- Keeps dust and splashes out of a robot's wrist, between the housing's rim and a plastic cap.
- The rim is the end of a round wall, 90 mm outside and 83 mm inside, cut off at a slope of 22°.
- The cap stops on posts of its own and leaves a gap of 2 mm above the rim, all the way round. For most of the way its wall stands over only the outer 1.5 mm of the rim; further in, the cap is hollow.
- The cap is plastic and held by only three screws, so the seal must not push hard.
- It is removed for service and should be cheap to renew.
- Wanted: 15,000 a year, for IP54.

A round tube cut at 22° has an oval end, so a round ring would not lie on it. The gasket follows the oval: 90 / cos 22° = 97.1 mm long and 90 mm wide outside.

The band is 3.2 mm wide. The wall is 3.5 mm at its narrowest, so no foam hangs into the housing.

Three screws on a plastic cap cannot press solid rubber evenly, so I use closed-cell EPDM foam. At 3 mm thick it is squeezed by a third in the 2 mm gap, for most of the way only along the outer 1.5 mm of the band, where the cap's wall stands. It pushes softly and still takes up unevenness of the cast rim and the moulded cap.

The ring is flat and has the same thickness everywhere, so a steel-rule die cuts it from sheet. It needs no adhesive or holes: the cap traps it.

CAD program (CadQuery, mm):

```python
"""Small gasket, flat as it is cut: its underside, z = 0, lies on the rim, and the oval is longest along x."""

from math import cos, radians

import cadquery as cq

GASKET = 3
GASKET_WIDTH = 3.2

r = 45  # the rim's outer radius
slant = 22  # its slope

result = (
    cq.Workplane("XY")
    .ellipse(r / cos(radians(slant)), r)
    .ellipse(r / cos(radians(slant)) - GASKET_WIDTH, r - GASKET_WIDTH)
    .extrude(GASKET)
)
```
